- Joins the two leaves of a door hinge, and is drawn upward to take the door off.
- Heights are from the barrel's top face, up positive.
- Bores: six knuckles in line, 5.500 to 5.512 mm across; each leaf's three lie within a 0.04 mm zone. The lowest knuckle starts at −83.4 mm and needs at least 7 mm of full-diameter pin.
- A plug closes the barrel from below, with its end at −94 mm. The pin must never touch it.
- A brass head screws on: cone of 60 degrees included angle, 4.8 mm across at 0 and narrowing upward to 4.3 mm; clearance bore 4.3 mm up to 2.2 mm; M4 x 0.5 thread from 2.2 to 7.2 mm.
- Load: 110 N across the pin, possibly all at one joint. The knuckles are brass and turn on it.
- A stuck pin is driven up from below with a 4 mm punch.
- Greased; bathrooms included. 20,000 a year.

Brass knuckles turn on this pin in damp rooms, so it is 304 stainless steel: it resists rust and does not gall in brass. At 20,000 a year it is cut from drawn wire, headed at both ends and thread-rolled, which leaves the shank at wire size.

The shank is 5.37 to 5.41 mm, giving 0.09 to 0.14 mm of clearance; 0.05 mm remains when the bores are 0.04 mm out of line. Shear at one joint is 110 / 22.6 = 4.9 MPa.

It ends at −92.5 mm, 1.5 mm above the plug, with 8.1 mm of full diameter in the lowest knuckle. The last 1 mm tapers to 4.25 mm, which finds the next bore and still gives a 4 mm punch a flat to push on.

At the top, a cone of 60 degrees included angle seats the head. The stud's blank is 3.68 mm, the pitch diameter, so rolling raises it to M4. Its thread stops at 6.4 mm, so the cone seats before the stud can bottom.

The model, in CadQuery:

```python
"""Pin. Origin level with the barrel's top face."""

from math import radians, tan
import cadquery as cq

BORE_D = 5.5
STUD_D, STUD_P = 4, 0.5  # M4 x 0.5 between pin and head
SEAT_D = 4.8
PIN_D, PIN_L = BORE_D - 0.1, 92.5  # running fit, length below the barrel's top face
STUD_L, RUN_OUT = 6.4, 1.7  # its rolled thread ends and begins so far above the barrel's top face
BLANK_D, POINT_L = STUD_D - 0.65 * STUD_P, 0.3  # the stud before rolling, and its chamfer
TIP_L, TIP_ANGLE = 1, 30  # taper that draws the knuckles into line
STEP_ANGLE = 30  # cone from shank to stud, on which the head seats


def on_cone(d):
    """Radius and height at which the pin's cone is d across."""
    return d / 2, (SEAT_D - d) / 2 / tan(radians(STEP_ANGLE))


def pin_outline():
    """Radius and height from the tip to the stud's end, with the thread at its full diameter."""
    r, b = PIN_D / 2, BLANK_D / 2
    thread_r, end = STUD_D / 2, STUD_L - POINT_L
    return [(0, -PIN_L), (r - TIP_L * tan(radians(TIP_ANGLE)), -PIN_L), (r, TIP_L - PIN_L), on_cone(PIN_D), on_cone(BLANK_D),
            (b, RUN_OUT), (thread_r, RUN_OUT + thread_r - b), (thread_r, end - thread_r + b),
            (b - POINT_L, STUD_L), (0, STUD_L)]


pin = cq.Workplane("XZ").polyline(pin_outline()).close().revolve(360, (0, 0), (0, 1))

result = pin
```
